- One of two upright rods that carry a tube pump's pressure block. Heights are in mm from the rod's lower end, clamp shut.
- Block: seat Ø6 × 3 deep round the rod's end, with an M3 screw from below that reaches 5 into the rod.
- Fixed bushes, 6 bore × 10 long, start at 4.5 and 29. The rod drops 9.3 through them when the clamp opens.
- A sliding carrier has a 6 bore bush from 71.7 to 81.7. It moves 2 down the rod, then must push the rod down.
- A yoke, 5 thick with a 5.3 hole, has its underside at 99.7. An M5 lock nut 6.2 high above it trims the height.
- The rod goes in from below, and must be held from turning while nut and screw are tightened.
- Load: 127 N pull, acting 19.5 to one side.
- Damp, some ethanol. 600 a year.

Bending governs here, not pull: 127 N × 19.5 mm = 2.5 N·m. The rod is 5.95 mm in diameter, giving 0.05 mm of play in its bushes. With the M3 thread in its lower end, the section there sees about 128 MPa, which 303 stainless carries. The screw must clamp the end face with at least 1 kN so that the rod does not tip on its seat.

It is turned from bar and the running diameter is ground. The upper end steps down to M5, so it passes the bushes and the yoke from below. A Ø3.8 relief lets the thread run out, and the full diameter stops 1 mm short of the yoke, which leaves the nut free to trim.

A groove of 5 mm diameter takes a retaining clip whose top lies at 69.7 mm, exactly where the carrier must land. A 2.5 mm cross hole at 62 mm takes a bar that holds the rod while both ends are tightened.

The part in CadQuery (millimetres):

```python
"""Guide rod."""

from math import cos, radians, sin, sqrt
import cadquery as cq

PIVOT_Y = 40
PIVOT_Z = 77
CRANK_R = 7
CRANK_LEAN = 20
ROD_Y = 33.5
ROD_D = 5.95
ROD_SEAT = 3
LINK_L = 25
CRANK_PIN = (PIVOT_Y - CRANK_R * sin(radians(CRANK_LEAN)), PIVOT_Z + CRANK_R * cos(radians(CRANK_LEAN)))
WRIST_Z = CRANK_PIN[1] + sqrt(LINK_L**2 - (ROD_Y - CRANK_PIN[0]) ** 2)  # the pin that moves the carrier; like ROD_Z, a height in the pump, not on the rod
CARRIER_ZS = (-12.5, -2.5)
OVERTRAVEL = 2
SPRING_L = 18
TONGUE_ZS = (17, 27)
ROD_Z, CLIP_T, CLIP_GROOVE_D = TONGUE_ZS[1] - ROD_SEAT, 0.7, 5
CLIP_Z, SPRING_Z = WRIST_Z + CARRIER_ZS[0] - OVERTRAVEL - CLIP_T, WRIST_Z + CARRIER_ZS[1]
YOKE_Z = SPRING_Z + SPRING_L
ROD_L, ROD_THREAD_L, ROD_RELIEF, TOMMY_Z, TOMMY_D = YOKE_Z - 1 - ROD_Z, 13, 1.3, 86, 2.5
TAP_DRILL = {3: 2.5, 4: 3.3, 5: 4.5}


def tap(d, depth):
    """A blind thread with its deeper core hole."""
    thread = cq.Workplane("XY").circle(d / 2).extrude(depth)
    core = cq.Workplane("XY").circle(TAP_DRILL[d] / 2).extrude(depth + 2)
    return thread.union(core)


def turned(*outline):
    """A round piece from its (radius, z) outline."""
    return cq.Workplane("XZ").polyline(outline).close().revolve(360, (0, 0, 0), (0, 1, 0))


r, groove, neck, end = ROD_D / 2, CLIP_Z - ROD_Z, CLIP_GROOVE_D / 2, ROD_L + ROD_THREAD_L
rod = turned((0, 0), (r, 0), (r, groove - 0.05), (neck, groove - 0.05), (neck, groove + CLIP_T), (r, groove + CLIP_T),  # DIN 6799 groove
             (r, ROD_L), (1.9, ROD_L), (1.9, ROD_L + ROD_RELIEF), (2.5, ROD_L + ROD_RELIEF), (2.5, end - 0.5), (2, end), (0, end))
rod = rod.cut(tap(3, 7))
tommy = cq.Workplane("XZ", origin=(0, 0, TOMMY_Z - ROD_Z)).circle(TOMMY_D / 2).extrude(ROD_D, both=True)
rod = rod.cut(tommy)  # a bar in it holds the rod against nut and screw

result = rod
```
